A 0.5 kg disk drive hangs in a computer bay between two side plates. This is the far-side plate; it joins the bay to two of the drive's four rubber bushes.

Datum: x rearward from the front bay screw, y outward from the drive's middle, z up from the bay's face.

- Bay screws: M3 from below at x 0 and 70, y 47.
- Bushes: at x -14 and 51.5, y 43.5. Each has a soft neck 5.2 mm across between z 8.15 and 9.65, with 7.5 mm lips above and below, and is fitted from the drive's middle.
- Nothing beyond y 50.8.
- A 35 mm motor, centred at x 81.5, y 30.5, hangs down to z 2.4.
- Load: 7.5 N fore and aft, half of a finger's push, and 2.5 N of weight.
- Indoor air, 5 to 50 °C.
- 300,000 a year.

The plate has to join two levels, the bay's face and the bushes' necks, within a narrow strip at the drive's side. I make it a C: an upright web against the 50.8 mm limit, two lugs bent inward at the top and two tabs bent inward at the bottom.

It is stamped from mild steel and zinc plated. The thread sets the thickness, not the load: 1.5 mm gives M3 three pitches, and it also fills the bush's neck. The rear tab passes 0.9 mm under the motor.

Each lug has a 5.2 mm hole with a 4.4 mm mouth toward the middle. The rubber squeezes through the mouth, and comes back out much less easily once its core is filled. Notches beside the lugs keep their bends from tearing.

The M3 holes end almost where the bend begins, so they are drilled and tapped after forming; punched before, they would be pulled out of round. A short window passes through each lower bend.

The part in FreeCAD (millimetres):

```python
"""Far holding plate. Here x = 0 lies 114.5 mm behind the front bay screw; y and z are as in the brief's datum."""

import FreeCAD as App
import Part
from FreeCAD import Vector
import math

HALF = 50.8
T = 1.2
FLOOR = 12.4
UNDER = FLOOR - T
RAIL_T, RAIL_R = 1.5, 0.75
MOUNT_X, MOUNT_Y, MOUNT_TAB, MOUNT_RELIEF = (-114.5, -44.5), 47, (-10, 4), (-6.5, -3.2)
CUSHION_X, CUSHION_Y, LUG_W = (-128.5, -63), 43.5, 10.5
BUSH_GROOVE = 5.2
BUSH_LIP = 1.55
RAIL_TOP, RAIL_STEP, RAIL_BOTTOM, LOBE_R = UNDER - BUSH_LIP, 7.8, 2.8, 4.3


def about(middle, half):
    return middle - half, middle + half


def tab(xs, tip, z):
    """A tab from the plate's outer face to a tip with rounded corners, its underside at z."""
    box = Part.makeBox(xs[1] - xs[0], HALF - tip, RAIL_T, Vector(xs[0], tip, z))
    corners = [e for e in box.Edges if e.BoundBox.ZLength > RAIL_T / 2 and e.CenterOfMass.y < tip + 0.01]
    return box.makeFillet(1.5, corners)


def bend(body, xs, z, up):
    """Turns the square corner between the plate and a tab into a bend. The tab's outer face is at z; up is 1 or -1, toward the plate."""
    length = xs[1] - xs[0]
    y, mid = HALF - zone, z + up * zone
    outer, inner = zone * math.sqrt(0.5), RAIL_R * math.sqrt(0.5)
    square = Part.makeBox(length, zone, zone, Vector(xs[0], y, min(z, mid)))
    a = Vector(xs[0], HALF, mid)
    b = Vector(xs[0], y, z)
    c = Vector(xs[0], y, z + up * RAIL_T)
    d = Vector(xs[0], y + RAIL_R, mid)
    profile = Part.Wire([
        Part.Arc(a, Vector(xs[0], y + outer, mid - up * outer), b).toShape(),
        Part.LineSegment(b, c).toShape(),
        Part.Arc(c, Vector(xs[0], y + inner, mid - up * inner), d).toShape(),
        Part.LineSegment(d, a).toShape(),
    ])
    arc = Part.Face(profile).extrude(Vector(length, 0, 0))
    return body.cut(square).fuse(arc)


lugs = [about(x, LUG_W / 2) for x in CUSHION_X]
tabs = [(x + MOUNT_TAB[0], x + MOUNT_TAB[1]) for x in MOUNT_X]
zone = RAIL_T + RAIL_R
relief = RAIL_TOP - zone - 0.5

outline = [
    (lugs[0][0], RAIL_BOTTOM), (tabs[0][0], RAIL_BOTTOM), (tabs[0][0], 0), (tabs[0][1], 0), (tabs[0][1], RAIL_BOTTOM),
    (tabs[1][0], RAIL_BOTTOM), (tabs[1][0], 0), (tabs[1][1], 0), (tabs[1][1], RAIL_STEP),
    (lugs[1][1] + 2, RAIL_STEP), (lugs[1][1] + 2, relief), (lugs[1][1], relief), (lugs[1][1], RAIL_TOP), (lugs[0][0], RAIL_TOP),
]
points = [Vector(x, HALF, z) for x, z in outline]
plate = Part.Face(Part.makePolygon(points + [points[0]])).extrude(Vector(0, -RAIL_T, 0))
for x, z, radius in (
    (lugs[0][0], RAIL_BOTTOM, 1),
    (tabs[1][1], RAIL_STEP, 1),
    (lugs[1][1] + 2, RAIL_STEP, 0.4),
):
    corner = Vector(x, HALF - RAIL_T / 2, z)
    edge = min(plate.Edges, key=lambda e: e.CenterOfMass.distanceToPoint(corner))
    plate = plate.makeFillet(radius, [edge])

for x in (lugs[0][1] + 1, lugs[1][0] - 1):
    slot = Part.makeBox(2, RAIL_T, RAIL_TOP + 2 - relief, Vector(x - 1, HALF - RAIL_T, relief))
    slot = slot.makeFillet(0.8, [e for e in slot.Edges if e.BoundBox.YLength > RAIL_T / 2])
    plate = plate.cut(slot)
lobe = Part.makeCylinder(LOBE_R, RAIL_T, Vector(CUSHION_X[1], HALF, LOBE_R), Vector(0, -1, 0))
plate = plate.fuse(lobe)

for x, xs in zip(CUSHION_X, lugs):  # the bushes slide into these keyholes
    z = RAIL_TOP - RAIL_T
    groove = Part.makeCylinder(BUSH_GROOVE / 2, RAIL_T, Vector(x, CUSHION_Y, z))
    mouth = Part.makeBox(2 * 2.2, CUSHION_Y, RAIL_T, Vector(x - 2.2, 0, z))
    plate = plate.fuse(tab(xs, CUSHION_Y - 4, z).cut(groove).cut(mouth))
    plate = bend(plate, xs, RAIL_TOP, -1)

for x, xs in zip(MOUNT_X, tabs):
    plate = bend(plate.fuse(tab(xs, MOUNT_Y - 4, 0)), xs, 0, 1)
    # M3, for the host's screws
    plate = plate.cut(Part.makeCylinder(1.5, RAIL_T, Vector(x, MOUNT_Y, 0)))
    # a window through the bend
    window = Part.makeBox(
        MOUNT_RELIEF[1] - MOUNT_RELIEF[0], RAIL_BOTTOM, RAIL_BOTTOM,
        Vector(x + MOUNT_RELIEF[0], HALF - RAIL_BOTTOM, 0),
    )
    plate = plate.cut(window)

result = plate.removeSplitter()
Part.show(result)
```
